A short servo motor drives a robot's shoulder joint from inside the arm's hub, and this is its case, 400 a year. It holds a bonded stator of 69 × 30 mm, a 17 × 30 × 7 mm front bearing and, ahead of that, a 17 × 28 × 4 mm shaft seal against the reducer's grease. The mounting disc in front offers a 50 mm bore and four M3 threads on an 80 mm circle. An end bell 70 mm across and 5 mm thick closes the rear and passes on 1.3 N m from a brake. The hub leaves a round space 88.5 mm across, and a lid closes it 95 mm behind the mounting face; brake and encoder take 30 mm of that length. The motor goes in from the lid's side, past four screw bosses that stand midway between the disc's threads and leave 80.5 mm between opposite ones. A bearing stub follows it, and narrows the space to 74 mm from 46 mm behind the mounting face; a cable guide in the stub leaves 48 mm from 58 mm on. Motor torque peaks at 2.3 N m, the surroundings reach 40 °C, and the case must be earthed.

Concentric bores decide the process: stator, end bell and front bearing seats all open to the rear, so one turning set-up cuts them in line. I use 6061-T6 bar, which carries the stator's heat to the mounting face, and leave it bare for the earth contact.

The barrel is 74 mm across, which leaves 2.5 mm of wall round the stator and 2 mm round the end bell. It ends 40 mm behind the mounting face, 6 mm short of the stub, so brake and encoder bring the motor to 70 of the 95 mm.

The flange is 4 mm thick and 75 mm across its flats, with corners turned to 87 mm. The corners hold the four screws and clear the hub by 0.75 mm. The flats let the flange past the bosses, with 2.75 mm to spare at each.

A 1 mm lip parts bearing and seal. Three radial holes take M3 screws into the end bell. The brake's 1.3 N m puts only about 12 N on each, and they add no length. A fourth hole takes the earth screw.

The model, in CadQuery:

```python
"""J2 motor housing."""

import math
import cadquery as cq

CLEAR = {3: 3.4, 4: 4.5, 5: 5.5, 8: 9, 10: 11}
LEAD_IN = 0.4
PRESS_BORE = {4: 3.98, 6: 5.98, 11: 10.99, 16: 15.99, 19: 18.99, 30: 29.985, 32: 31.985, 47: 46.98, 62: 61.985}  # for dowels and outer rings, by their diameter


def radial(r, angle, z):
    """The plane that looks away from the z axis; its x points down."""
    x, y = r * math.cos(math.radians(angle)), r * math.sin(math.radians(angle))
    return cq.Plane(origin=(x, y, z), xDir=(0, 0, -1), normal=(x, y, 0))


# Short servo motor, 400 W. Its flange's face is z = 0, and the shaft points up.
frame = 75  # across the flange's flats
corners = 87
barrel = 74
pilot = 50
circle = 80
stator = (69, 30)  # diameter, length over the end turns
front = (17, 30, 7)  # bearing
seal = (28, 4)  # diameter, width
bell_screws = (115, 235, 355)  # angles of the radial screws through barrel and end bell
earth = 330  # likewise, for the earth lug
flange, screw, wall, lip, bell, air = 4, 3, 3, 1, 5, 1

nose = front[2] - wall + lip + seal[1]
stator_top = -wall - air
back = stator_top - stator[1] - air - bell

BARREL_HOLE = 3.2
FIT = 0.04


def eased(profile, *corners):
    """The profile with a lead-in on the corners of these numbers."""
    out = []
    for k, p in enumerate(profile):
        if k in corners:
            corner = cq.Vector(*p)
            for q in (profile[k - 1], profile[(k + 1) % len(profile)]):
                out.append((corner + (cq.Vector(*q) - corner).normalized() * LEAD_IN).toTuple()[:2])
        else:
            out.append(p)
    return out


def housing_profile():
    """Bores from the nose down: seal, lip, front bearing, stator on its shoulder, end bell."""
    seat, lip_bore, floor = PRESS_BORE[front[1]] / 2, front[1] / 2 - 2, front[2] - wall
    bore, bell_top = stator[0] / 2 + 0.02, back + bell
    return eased([
        ((pilot - FIT) / 2, nose), ((pilot - FIT) / 2, 0),
        (corners / 2, 0), (corners / 2, -flange),
        (barrel / 2, -flange), (barrel / 2, back),
        (stator[0] / 2 + 0.5, back), (stator[0] / 2 + 0.5, bell_top),
        (bore, bell_top), (bore, stator_top),
        (bore - 1, stator_top), (bore - 1, -wall),
        (seat, -wall), (seat, floor),
        (lip_bore, floor), (lip_bore, floor + lip),
        (seal[0] / 2, floor + lip), (seal[0] / 2, nose - LEAD_IN),
        (seal[0] / 2 + LEAD_IN, nose),
    ], 0, 5, 6, 12)


housing = (
    cq.Workplane("XZ")
    .polyline(housing_profile()).close()
    .revolve(360, (0, 0, 0), (0, 1, 0))
    .intersect(cq.Workplane("XY").box(frame, frame, 200))
)

# flange screws
housing = housing.cut(
    cq.Workplane("XY")
    .polarArray(circle / 2, 45, 360, 4)
    .circle(CLEAR[screw] / 2)
    .extrude(-flange)
)

for angle in (*bell_screws, earth):
    housing = housing.cut(
        cq.Workplane(radial(barrel / 2, angle, back + bell / 2))
        .workplane(offset=1)
        .circle(BARREL_HOLE / 2)
        .extrude(-(wall + 1))
    )

result = housing
```
